This upper housing half closes a loaded optical module and carries its label. In mm, x runs rearwards from the nose shoulder, z up from the nose underside.

1. Body 18.35 wide, label face z 11.2, nose up to z 12.7, seam z 8.3.
2. Base hooks outside y ±8.3 slope from z 10.2 at x 41.9 to z 9.55 at x 43.2.
3. Base threads M1.6 at x -3.7, y ±6.8; heads Ø2.6×0.7, sunk.
4. Base dowels Ø1.54 at x 27, y ±6.75, up to z 9.85.
5. Board top z 8.95; heat pad 9×9 from x 28.5, pressed to 1.2.
6. Slider arms up to z 9.7, ears to 10.3, stroke 1.9; cage tabs bear at x 18.6.
7. Port sleeve 11.5×7.9, axis z 7.75. A loose clip behind it, top z 9.25, mustn't lift 0.3.
8. Label 29.2×16.1×0.1, centred x 23.7, below the surface.
9. 200,000 a year.

Hooks at the rear and threads at the nose settle how it closes: tilt two toes under the hooks, swing the nose down and drive the screws. From x 28 rearwards the seam face is relieved, up to 0.16 mm at the toes, and the toes are 0.05 mm too high for their hooks. The rear therefore bends like a leaf and stays tight.

It is zinc, hot-chamber die cast and nickel-plated, which gives thin walls and a conducting skin. The ceiling over the board is at z 10.15, where the pad is pressed to 1.2 mm. That leaves 1.05 mm of wall, or 0.85 mm under the label's 0.2 mm recess.

One dowel enters a round hole and the other a short slot across the body, so a small error in their spacing can't jam the cover. The screw heads lie 0.2 mm below the nose's top. Over the loose clip the ceiling leaves 0.2 mm. A 0.65 mm lip runs on to x 50.1.

The model, in CadQuery:

```python
"""Cover shell."""

from math import radians, tan
import cadquery as cq

BODY_W, BODY_H = 18.35, 8.5
FLANK = BODY_W / 2
SINK_Z = 2.7  # the face that meets the cage's heat sink
TOP_Z = SINK_Z + BODY_H
SEAM_Z, EDGE_R = 8.3, 0.25
NOSE_X, NOSE_W, NOSE_RISE, STEP_X = -15.9, 14.3, 1.5, -12.5
NOSE_Z = TOP_Z + NOSE_RISE
LIP_X, LIP_W, LIP_T = 50.1, 13.7, 0.65
STOP_X = 48.2
SHOULDER_X = STOP_X - 29.6  # the cage's tabs bear here; shoulder, dip and tail stand where SFF-8661 puts them
LEAD_L, LEAD_DEPTH = 0.6, 0.35  # once lifted, they ride off over this bevel
HOOK_X, TOE_X, POST_X, POST_Y, HOOK_Z, TOE_Z, TOE_R = 41.9, 43.2, 44.4, 8.3, 10.2, 9.55, 0.9
SPRUNG_X, TOE_RELIEF, TOE_BITE = 28.0, 0.16, 0.05  # from here the cover is a leaf that the hooks press down with 17 N
LABEL_X = 23.7
LABEL_L = 29.2
PANEL_X, PANEL_L, RECESS_W, RECESS_DEPTH = 4.3, 5.0, 16.9, 0.2
SCREW_X = -3.7
SCREW_Y = 6.8
SCREW_D = 1.6
HEAD_D = 2.6
HEAD_Z = 11.8
PLAY = 0.1
DRAFT = 2
CARD_W = 16.4
CARD_T = 1.0
BOARD_TOP = TOP_Z - 2.25
BOARD_Z = BOARD_TOP - CARD_T
BOARD_X, BOARD_W, MIDDLE_W, LEDGE = 12.0, 12.5, 15.2, 0.5  # the shells' ledges bear on bare laminate
BOARD_STEPS = [(23.45, BOARD_W / 2), (24.8, MIDDLE_W / 2), (38.8, MIDDLE_W / 2), (39.4, CARD_W / 2)]
KEY_X = 27.0
KEY_Y = 6.75
KEY_D = 1.6
KEY_H = 1.9
KEY_BOSS = 2.6
PAD_W, PAD_RIM, PAD_SQUEEZE = 9.0, 0.5, 0.2  # thermal pads
CHIP_PAD_L = 9.0
CHIP_PAD_T = 1.5
CEILING_Z = BOARD_TOP + CHIP_PAD_T * (1 - PAD_SQUEEZE)
SHEET = 0.4
STROKE = 1.9
ARM_Y, ARM_Z, ARM_H = 8.95, 7.1, 5.2
DIP, DIP_X0, DIP_X1 = 0.75, 12.4, 14.5
CHANNEL_Y = ARM_Y - SHEET / 2 - PLAY
EAR_X, EAR_Z1 = 15.3, 10.3  # ears in grooves of both shells hold the arms in and end the stroke
GROOVE_X, GROOVE_Y = EAR_X - STROKE, ARM_Y - DIP + SHEET / 2 + PLAY
PORT_X, PORT_Z, PORT_W, PORT_H = -6.5, 7.75, 13.0, 8.1
PORT_FLOAT = 0.25  # the receptacle is bedded in silver epoxy where the jumper's length puts it, this far either way
LATCH_H = 2.5
MT_L = 8.0
SHORT_MT_L = 4.0
COLLAR_H = 3.0
PIN_D = 0.7
PIN_PITCH = 4.6
KEEPER_T = 0.2
RIBBON_L = 23.0
SLEEVE_W = 11.5
WALL_X1 = 1.1
NECK_W, NECK_H = 7.9, 4.1
KNEE_X = 2.3
YOKE_X = 3.1
YOKE_W = 10.0
GLAND_L = 2.5
GLAND_W = 10.5
GLAND_H = 6.6
LENS_X = PORT_X + MT_L + RIBBON_L + SHORT_MT_L


def plan(z, half, r=0):
    """A level outline, mirrored about the centre line."""
    points = [(x, -y) for x, y in half] + half[::-1]
    sketch = cq.Sketch().polygon(points + points[:1])
    if r:
        sketch = sketch.vertices().fillet(r).reset()
    return cq.Workplane("XY", origin=(0, 0, z)).placeSketch(sketch)


def block(x0, x1, w, z0, z1):
    """A block w wide on the centre line."""
    return cq.Workplane("XY", origin=((x0 + x1) / 2, 0, z0)).box(x1 - x0, w, z1 - z0, centered=(True, True, False))


def beside(gap):
    """The steps in the board's edge, moved outward by gap."""
    return [(x - gap * tan(radians(22.5)), y + gap) for x, y in BOARD_STEPS]


wall, yoke, rib = PORT_X + WALL_X1, PORT_X + YOKE_X, PORT_X + MT_L + KEEPER_T + PORT_FLOAT + PLAY
bulkhead, sleeve, band, dip = yoke + GLAND_L, SLEEVE_W / 2 + 0.25, GLAND_W / 2, CHANNEL_Y - DIP
bay = [(rib + 1.1, band), (4.8, band), (5.8, BOARD_W / 2 - LEDGE), *beside(-LEDGE), (HOOK_X - 0.5, CARD_W / 2 - LEDGE)]
rooms = [  # half outline at the seam, ceiling
    ([(NOSE_X - 1, PORT_W / 2), (-7.5, PORT_W / 2), (-6.5, sleeve), (wall + 0.6, sleeve)], PORT_Z + PORT_H / 2),
    ([(wall - 1, band), (bulkhead, band)], PORT_Z + GLAND_H / 2),
    ([(bulkhead + 1.2, band), (rib, band)], PORT_Z + COLLAR_H / 2 + 2 * PLAY),  # its ceiling holds the keeper on
    (bay, CEILING_Z),
]

# Screwing the nose down levers the toes tight under the hooks.
rise = TOE_BITE + PLAY * (HOOK_Z - TOE_Z) / (TOE_X - HOOK_X)
cover = (
    cq.Workplane("XZ")
    .polyline([
        (STEP_X, SEAM_Z), (SPRUNG_X, SEAM_Z), (TOE_X - PLAY, SEAM_Z + TOE_RELIEF), (TOE_X - PLAY, TOE_Z + rise),
        (HOOK_X - PLAY, HOOK_Z + rise), (HOOK_X - PLAY, TOP_Z), (0, TOP_Z), (-NOSE_RISE, NOSE_Z), (STEP_X, NOSE_Z),
    ])
    .close()
    .extrude(FLANK, both=True)
)
cover = cover.edges("|Y and >X").edges("<Z").fillet(TOE_R + PLAY)
cover = cover.edges().filter(lambda e: abs(e.Center().y) > 1 and e.Center().z > TOP_Z - EDGE_R).fillet(EDGE_R)
cover = cover.union(block(NOSE_X, STEP_X, NOSE_W, SEAM_Z, NOSE_Z))

track = [(STEP_X, CHANNEL_Y), (DIP_X0 - STROKE, CHANNEL_Y), (DIP_X1 - STROKE, dip), (SHOULDER_X, dip),
         (SHOULDER_X, FLANK - LEAD_DEPTH), (SHOULDER_X + LEAD_L, FLANK), (STEP_X, FLANK)]
groove = [(dip - PLAY, SEAM_Z), (GROOVE_Y, SEAM_Z), (GROOVE_Y, EAR_Z1 + PLAY), (dip, EAR_Z1 + PLAY)]
for s in (1, -1):  # channels for the slider's arms, ending at the latch shoulders, and grooves for its ears
    cover = cover.cut(
        cq.Workplane("XY", origin=(0, 0, ARM_Z))
        .polyline([(x, s * y) for x, y in track]).close()
        .extrude(ARM_H / 2 + PLAY, both=True)
    )
    cover = cover.cut(
        cq.Workplane("YZ", origin=(GROOVE_X, 0, 0))
        .polyline([(s * y, z) for y, z in groove]).close()
        .extrude(SHOULDER_X - GROOVE_X)
    )

for half, ceiling in rooms:
    room = plan(SEAM_Z, half, 0.6).extrude(ceiling - SEAM_Z, taper=DRAFT)
    cover = cover.cut(room.faces(">Z").edges().fillet(0.35))

# seats of the port latch, the receptacle and the board, and ways for ribbon and tracks
knee = [(-7.2, sleeve + PLAY), (wall + PORT_FLOAT + PLAY, sleeve + PLAY), (PORT_X + KNEE_X + PORT_FLOAT + PLAY, YOKE_W / 2)]
cover = cover.cut(plan(PORT_Z, knee).extrude(LATCH_H / 2 + PLAY, both=True))
cover = cover.cut(block(yoke, rib - 1, NECK_W + 2 * PLAY, PORT_Z - NECK_H / 2 - PLAY, PORT_Z + NECK_H / 2 + PLAY))
cover = cover.cut(block(0, rib + 2, PIN_PITCH + PIN_D + 0.4, PORT_Z - 0.6, PORT_Z + 0.7))
seat = [(BOARD_X - 0.3, BOARD_W / 2 + PLAY), *beside(PLAY), (POST_X, POST_Y)]
cover = cover.cut(plan(BOARD_Z, seat).extrude(CARD_T + 2 * PLAY))

back = HOOK_X + 0.5
cover = cover.cut(block(back, POST_X, 2 * POST_Y, SEAM_Z, TOP_Z))
cover = cover.union(block(HOOK_X - 0.4, back, 2 * (POST_Y - PLAY), TOE_Z, TOP_Z))
lip = plan(TOP_Z, [(back, POST_Y - PLAY), (POST_X, POST_Y - PLAY), (POST_X, LIP_W / 2), (LIP_X, LIP_W / 2)]).extrude(-LIP_T)
cover = cover.union(lip.edges("|Z and >X").fillet(0.6))

for x, length, r in ((LABEL_X, LABEL_L + 1.1, 0.7), (PANEL_X, PANEL_L, 1.2)):
    recess = cq.Workplane("XY", origin=(x, 0, TOP_Z)).rect(length, RECESS_W).extrude(-RECESS_DEPTH)
    cover = cover.cut(recess.edges("|Z").fillet(r))

# A boss that presses a thermal pad, with a rim that keeps it in place
foot = CEILING_Z + PLAY
flare = foot * tan(radians(DRAFT))
half = PAD_W / 2 + 0.85 + flare
pedestal = (
    plan(foot, [(LENS_X - 0.85 - flare, half), (LENS_X + CHIP_PAD_L + 0.85 + flare, half)], 0.5 + flare)
    .extrude(-(PAD_RIM + PLAY), taper=DRAFT)
    .cut(block(LENS_X - PLAY, LENS_X + CHIP_PAD_L + PLAY, PAD_W + 2 * PLAY, CEILING_Z - PAD_RIM, CEILING_Z))
)
cover = cover.union(pedestal)

for y in (KEY_Y, -KEY_Y):
    cover = cover.union(cq.Workplane(obj=cq.Solid.makeCone(
        KEY_BOSS / 2, KEY_BOSS / 2 + PLAY, CEILING_Z - BOARD_TOP, cq.Vector(KEY_X, y, BOARD_TOP + PLAY))))
# a hole and a short slot take the dowels
dowels = cq.Workplane("XY", origin=(KEY_X, 0, BOARD_TOP + PLAY))
cover = cover.cut(dowels.center(0, -KEY_Y).circle(KEY_D / 2).extrude(KEY_H - CARD_T + PLAY))
cover = cover.cut(dowels.center(0, KEY_Y).slot2D(KEY_D + 2 * PLAY, KEY_D, 90).extrude(KEY_H - CARD_T + PLAY))

for y in (SCREW_Y, -SCREW_Y):
    cover = cover.cut(cq.Workplane("XY", origin=(SCREW_X, y, HEAD_Z)).circle(HEAD_D / 2 + PLAY).extrude(NOSE_Z - HEAD_Z))
    cover = cover.cut(cq.Workplane(obj=cq.Solid.makeCone(
        SCREW_D / 2 + 0.17, SCREW_D / 2 + PLAY, HEAD_Z - SEAM_Z, cq.Vector(SCREW_X, y, SEAM_Z))))

result = cover
```
